Please design the lug that ends the rotation of a robot's column. It sits under the column's skirt, on a machined flat that spans radii 205 to 235 and 50 mm to each side of the lug's centre line. Measure downward from that flat.

In its last degrees of travel the lug pushes a steel nose, from either side. The nose covers radii 219 to 246, begins 9 mm down and is 6° wide. Contact must come when the two centre lines are 14° apart. In a crash the push is 26 kN.

On the way round, the lug passes the base's drum (outer radius 208), a gauge post whose head begins at radius 233, and a track whose top lies 25 mm down. It must touch none of them. The aluminium column must not be damaged by the blow. The place is greasy and sometimes wet. 1,500 a year.

Contact at 14° with a nose of 3° half-width fixes the lug at 11° to each side. Radii 212 to 230 leave 4 mm to the drum and 3 mm to the gauge post. A height of 22 mm leaves 3 mm over the track.

Lug and nose then overlap by 11 × 13 mm, so 26 kN presses with about 185 MPa. C45 steel takes that without yielding. The curved block is milled in two set-ups, tumbled and painted.

Two 10 mm dowels close to the middle take the blow, at 166 MPa in shear if they share it. Two M8 screws further out only stop the lug from tipping: 26 kN acts 15.5 mm below the seat, which asks roughly 6 kN of the far screw. Their heads are sunk 8 mm, flush with the underside, so nothing hangs into the gap above the track.

The model, in FreeCAD:

```python
"""A1 stop lug."""

import math
import FreeCAD as App
import Part
from FreeCAD import Vector


def up(z):
    return Vector(0, 0, z)


def polar(radius, angle):
    return Vector(radius * math.cos(math.radians(angle)), radius * math.sin(math.radians(angle)), 0)


DOWEL, DOWEL_DEPTH = 10, 12
CLEAR = {3: 3.4, 4: 4.5, 5: 5.5, 6: 6.6, 8: 9, 10: 11, 20: 22}
HEAD = {3: 5.5, 4: 7, 5: 8.5, 6: 10, 8: 13, 10: 16}


A1_LUG_R, A1_LUG_WIDTH, A1_LUG_HALF, A1_LUG_HEIGHT = 221, 18, 11, 22
A1_LUG_SCREWS, A1_LUG_DOWELS = ([polar(A1_LUG_R, side * angle) for side in (-1, 1)] for angle in (7.5, 2.5))  # the dowels take the blow


def drill_point(d, angle=140):
    return d / 2 * math.tan(math.radians(90 - angle / 2))


def dowel_hole(place):
    """The cutters of a reamed hole that goes up from the place."""
    depth, core = DOWEL_DEPTH + 0.5, DOWEL - 0.2
    return [
        Part.makeCylinder(DOWEL / 2, depth, place),
        Part.makeCylinder(core / 2, 1, place + up(depth)),
        Part.makeCone(core / 2, 0, drill_point(core), place + up(depth + 1)),
    ]


def screw_hole(place):
    """The cutters of a clearance hole and its counterbore."""
    return [
        Part.makeCylinder((HEAD[8] + 0.5) / 2, 8 + 1, place + up(A1_LUG_HEIGHT - 8)),
        Part.makeCylinder(CLEAR[8] / 2, A1_LUG_HEIGHT, place),
    ]


def arc_outline(inner, outer, half):
    """A part of a ring; its ends lie on the radii at half to each side."""
    far = Part.Arc(polar(outer, -half), polar(outer, 0), polar(outer, half))
    near = Part.Arc(polar(inner, half), polar(inner, 0), polar(inner, -half))
    return Part.Face(Part.Wire([
        far.toShape(),
        Part.LineSegment(polar(outer, half), polar(inner, half)).toShape(),
        near.toShape(),
        Part.LineSegment(polar(inner, -half), polar(outer, -half)).toShape(),
    ]))


def lug_outline():
    return arc_outline(A1_LUG_R - A1_LUG_WIDTH / 2, A1_LUG_R + A1_LUG_WIDTH / 2, A1_LUG_HALF)


lug = lug_outline().extrude(up(A1_LUG_HEIGHT))
for place in A1_LUG_SCREWS:
    for tool in screw_hole(place):
        lug = lug.cut(tool)
for place in A1_LUG_DOWELS:
    for tool in dowel_hole(place):
        lug = lug.cut(tool)

result = lug
Part.show(result)
```
